Two inductive sensors on a truck's fixed wall report whether its forks are fully down or fully up. Design the target that they see, carried by the moving fork frame.

- Sensors: M18, range 8 mm, one 120 mm above the other. Each needs at least 24 x 24 mm of steel in front of it.
- The frame's side wall offers its inner face, 52 mm to one side of the sensors' axes. Its front edge stands 5 mm from the sensor faces at both ends of travel.
- On the way, the frame swings up to 12 mm further off.
- Nothing may come nearer to the sensors than that front edge.
- No load; 300 a year.

An inductive sensor sees mild steel best, and the frame beside it is steel too, so the target is a small S235 plate welded to the side wall by its end. It is laser cut, 70 x 30 mm and 8 mm thick.

The 70 mm length takes it 18 mm past the sensor's axis, and the 30 mm height gives 15 mm above and below. That covers the 24 mm square with some room for weld position.

Its front lies flush with the wall's edge, so the gap is 5 mm at both ends, inside the 8 mm range. Midway, the frame's own swing takes the plate out of range, so neither sensor reports an end there.

The part in OpenSCAD (millimetres):

```openscad
// Switch flag.

$fn = 96;

FRAME_T = 8;
BOX_X = 380;
SWITCH_X = -320;

flag_length = BOX_X - FRAME_T + SWITCH_X + 18;
flag_height = 30;

translate([0, 0, -flag_height / 2])
    cube([flag_length, FRAME_T, flag_height]);
```
